Revolving magazine of a toy dart blaster, filled by a child and turned one chamber a shot.

Datum: its own axis, y back from its front face.
- Ten foam darts, 12.7 across and 56 long, which must not fall out when the toy is tipped. The bore lies 25 mm from the axis. A pusher enters from behind and reaches up to 5.3 from the bore's axis.
- Behind, at y 54: a five-sided key, corners 5.2 from the axis, 2.4 long, tapering 20° a side. At rest one corner points straight at the bore or straight away from it. It turns the drum with 0.02 N m and must slip when the child turns by hand.
- In front: a sprung cone with 40° flanks, reaching 2 mm in.
- A switch button is held in by a surface at radius 33.3, at y 2.4.
- Trough around it: radius 38.5. Wall 3 mm ahead.
- Fingers need a good hold.
- 100,000 a year.

Ten chambers on a 50 mm circle stand 15.5 mm apart, so darts of 12.7 mm just leave room for walls. Each chamber narrows to 12.5 mm at a waist 21 mm from the front. The foam is squeezed by 0.2 mm there and stays in, yet the pusher moves it easily.

The waist also suits the mould: core pins from both ends meet there, and each half has its draft. I choose injection-moulded ABS, stiff enough for the thin tubes.

A band of 33.3 to 33.5 mm radius round the front 21 mm works the switch. Ten curved saw teeth rise from it to 38 mm, 0.5 mm inside the trough, and give fingers their hold. They are cored from behind to keep the walls even. Pockets that stop 9 mm from each tooth's steep face would leave up to 5 mm of solid ABS over the chamber, which would sink and cool slowly. So they run on to 14 mm, the chamber's far side; that leaves 1.4 mm over them and 1.9 mm between them and the chamber. At that end they have thinned to 0.4 mm, so the corner beyond, between the tubes, stays solid. It is some 4 mm thick and may still sink a little.

At the rear a tapered five-sided socket seats on the key without play and can ride up on it to slip. A conical seat in front takes the sprung cone, so the drum centres itself.

CAD program (CadQuery, mm):

```python
"""Drum. The origin is the middle of its front. The waist of each chamber grips a half-inch foam dart, 56 long."""

import math
import cadquery as cq

WALL = 1.5
RIB = 1.2
DRAFT = 1
NOSE_R = 0.45
NOSE_SLOPE = math.tan(math.radians(40))
CHAMBERS, PITCH_R, CHAMBER_D, TUBE_R, DRUM_L, BAND_R, BAND_L, TOOTH_R, SLOT_FROM, SLOT_W = 10, 25, 12.5, 8.2, 54, 33.5, 21, 38, 38, 4.5
TOOTH_FROM, TOOTH_BOW, TOOTH_BOW_X = 8, 30, -4  # each saw tooth is a curved ramp: where it starts on the band; the radius of its back, and how far aside that is centred
KEY_R, KEY_L, KEY_TAPER = 5.2, 2.4, 20  # the sprung centre seats the drum on this key without play; above 0.1 N m it rides up and slips two chambers


def shrink(length, draft):
    """How far a drafted side moves inward over a length."""
    return length * math.tan(math.radians(draft))


def across(y):
    """A workplane across the drum's axis: its x and y are the drum's x and z, and it extrudes toward the front."""
    return cq.Workplane("XZ", origin=(0, y, 0))


def turned(profile):
    """A revolve about the drum's axis of corners (radius, height)."""
    return cq.Workplane("XY").polyline(profile).close().revolve(360, (0, 0, 0), (0, 1, 0))


def peg(d, start, end, draft=0):
    """A drafted pin or hole: d at start, slimmer toward end; a negative draft lets it grow."""
    return turned([(0, start), (d / 2, start), (d / 2 - shrink(abs(end - start), draft), end), (0, end)])


CENTRE_IN = 2


def drum_key():
    """KEY_R is its reach at the drum's rear face."""
    reach = KEY_R + shrink(0.3, KEY_TAPER) / math.cos(math.radians(36))
    return cq.Workplane("ZX", origin=(0, DRUM_L + 0.3, 0)).polygon(5, 2 * reach).extrude(-(KEY_L + 0.3), taper=KEY_TAPER)


def saw_tooth(wall=0):
    """A ramp that rises round the band and drops off steeply; its front slopes down to the band. With a wall, the pocket that cores it from behind."""
    centre = (TOOTH_BOW_X, 0, TOOTH_R - math.sqrt(TOOTH_BOW ** 2 - TOOTH_BOW_X ** 2))
    side = 14 if wall else 20  # the pocket reaches the chamber's far side
    sector = across(BAND_L).polyline([(wall, 29), (wall, 40), (side, 40), (side, 25)]).close().extrude(BAND_L, taper=DRAFT)
    slope = turned([(0, TOOTH_FROM), (BAND_R - 0.5 - wall, TOOTH_FROM), (TOOTH_R + 1.5 - wall, BAND_L), (0, BAND_L)])
    tooth = sector.intersect(peg(2 * (TOOTH_BOW - wall), BAND_L, 0, DRAFT).translate(centre)).intersect(slope)
    return tooth.cut(peg(2 * BAND_R - 0.7, BAND_L, 0, -DRAFT)) if wall else tooth


def round_about(solid, first=0, count=CHAMBERS):
    """Copies of a solid round the drum's axis."""
    return cq.Workplane("XY").newObject(
        [solid.val().rotate(cq.Vector(0, 0, 0), cq.Vector(0, 1, 0), first + k * 360 / count) for k in range(count)]
    )


pitch = 360 / CHAMBERS
tube = turned([(0, 0), (TUBE_R, 0), (TUBE_R, 2), (TUBE_R - shrink(DRUM_L - 2, 0.55), DRUM_L), (0, DRUM_L)]).translate((0, 0, PITCH_R))
chamber = turned(
    [(0, -1), (CHAMBER_D / 2 + 0.4, -1), (CHAMBER_D / 2 + 0.19, 0), (CHAMBER_D / 2, BAND_L), (CHAMBER_D / 2 + 0.3, DRUM_L + 1), (0, DRUM_L + 1)]
).translate((0, 0, PITCH_R))

# ribs between the tubes
outer_rib = across(BAND_L).center(0, (26 + BAND_R - 2) / 2).rect(1.6, BAND_R - 2 - 26).extrude(-(DRUM_L - 1 - BAND_L), taper=0.55)

# ribs from the middle to the tubes, widest at the front
rib_grow = 2 * shrink(20 - 3, 0.5)
inner_rib = across(3).center(0, 13).rect(RIB + rib_grow, 16 + rib_grow).extrude(-(20 - 3), taper=0.5)

# pockets in the front of the band, between the chambers
front_pocket = (
    across(0)
    .polyline([(0.9, 27.6), (3.2, BAND_R - 1.8), (-3.2, BAND_R - 1.8), (-0.9, 27.6)])
    .close()
    .extrude(-(BAND_L - WALL), taper=0.5)
)

# slots in the tubes, widest at the rear
slot_grow = 2 * shrink(DRUM_L + 1 - SLOT_FROM, 0.5)
slot = (
    across(DRUM_L + 1)
    .center(0, (PITCH_R + 4 + BAND_R + 1) / 2)
    .rect(SLOT_W + slot_grow, BAND_R + 1 - PITCH_R - 4 + slot_grow)
    .extrude(DRUM_L + 1 - SLOT_FROM, taper=0.5)
)

core = cq.Workplane("ZX", origin=(0, DRUM_L, 0)).polygon(5, 2 * 4.3).extrude(-(DRUM_L - 4), taper=0.5)
seat = turned([(0, -1), (NOSE_R + (CENTRE_IN + 1) / NOSE_SLOPE, -1), (NOSE_R - 0.2 / NOSE_SLOPE, CENTRE_IN + 0.2), (0, CENTRE_IN + 0.2)])

drum = (
    turned([(0, 2), (20, 2), (20, 0), (BAND_R - 0.22, 0), (BAND_R, BAND_L), (27.5, BAND_L), (27.1, DRUM_L), (20.4, DRUM_L), (19.8, 2 + WALL), (0, 2 + WALL)])
    .union(round_about(tube))
    .union(round_about(saw_tooth(), pitch / 2))
    .union(round_about(outer_rib, pitch / 2))
    .union(peg(2 * KEY_R + 1.4, DRUM_L, 3, -0.5))
    .union(peg(8, 0, 2.5))
    .union(round_about(inner_rib, pitch / 2, 5))
    .cut(round_about(chamber))
    .cut(round_about(saw_tooth(1.4), pitch / 2))
    .cut(round_about(front_pocket, pitch / 2))
    .cut(round_about(slot))
    .cut(drum_key())  # key socket
    .cut(core)
    .cut(seat)  # seat of the centre
)

result = drum
```
